- Two of these hold a 6.4 kg battery down on its tray in a rover; two a year.
- Datum: the tray's top, on the battery's middle plane; y across, z up, in mm.
- Battery: 190 wide, 110 high, with edges rounded to 4. Its case must not be dented or rattle.
- Foam pads, 30 × 30 × 4, are available for the top at y = ±72. They work best squeezed by a third.
- Tray: M4 nuts set in it at y = ±112, flat to y = ±125.
- Load: bumps of 2 g, so about 63 N upward on each strap.
- The battery comes out for service from above. Hands reach in here.

A hat of bent sheet does this in one piece: over the battery, down both sides and out to two feet. I laser-cut it from 2 mm 5052, which bends well at a 3 mm inner radius. It is 30 mm wide, like the pads.

The inside height is 112.7 mm. Over the 110 mm battery that leaves 2.7 mm for a 4 mm pad, a squeeze of a third. The foam takes up the tolerances of case and bends, and presses the battery down without denting it. Inside, the strap is 192 mm wide, so 1 mm stays free on each side.

The feet are 22 mm long, with 4.5 mm holes at y = ±112. Two M4 screws carry 63 N easily, and removing them frees the strap upward. At 240 mm overall, it can be tumbled to take off the sharp edges.

The part in build123d (millimetres):

```python
"""Battery strap."""

from build123d import *

SIDES = (-1, 1)
CLEAR = {3: 3.4, 4: 4.5, 5: 5.5, 6: 6.6, 8: 9}
HIGH = (Align.CENTER, Align.CENTER, Align.MAX)


def four(x, y):
    return [(i * x, j * y) for i in SIDES for j in SIDES]


def both(*values):
    return sorted({s * v for v in values for s in SIDES})


SHEET = 2
BEND_R = 3
BATTERY = (260, 190, 110)
BATTERY_PLAY = 1
PAD_ROOM = 2.7
STRAP_W = 30
STRAP_X = both(85)
STRAP_FOOT = 22
STRAP_H = BATTERY[2] + PAD_ROOM
STRAP_IN = BATTERY[1] / 2 + BATTERY_PLAY
STRAP_SCREWS = four(STRAP_X[1], STRAP_IN + SHEET + 14)


def level(z):
    return Plane.XY.offset(z)


def drill(face, spots, d, depth):
    """Holes from a face into the piece that is being built."""
    with Locations(face), Locations(*spots):
        Cylinder(d / 2, depth, align=HIGH, mode=Mode.SUBTRACT)


def folded(line, plane):
    """The section of bent sheet about the line through its middle."""
    with BuildSketch(plane) as sketch:
        with BuildLine():
            FilletPolyline(*line, radius=BEND_R + SHEET / 2)
            offset(amount=SHEET / 2, kind=Kind.INTERSECTION, side=Side.LEFT, closed=True)
        make_face()
        with BuildLine():
            FilletPolyline(*line, radius=BEND_R + SHEET / 2)
            offset(amount=SHEET / 2, kind=Kind.INTERSECTION, side=Side.RIGHT, closed=True)
        make_face()
    return sketch.sketch


STRAP_HALF = [(STRAP_IN + SHEET / 2, STRAP_H + SHEET / 2), (STRAP_IN + SHEET / 2, SHEET / 2), (STRAP_IN + SHEET + STRAP_FOOT, SHEET / 2)]


def whole(half):
    return [(-u, v) for u, v in half[::-1]] + half


with BuildPart() as part:
    extrude(folded(whole(STRAP_HALF), Plane.YZ), STRAP_W / 2, both=True)
    drill(level(SHEET), [(0, y) for _, y in STRAP_SCREWS[:2]], CLEAR[4], SHEET)

result = part.part
```
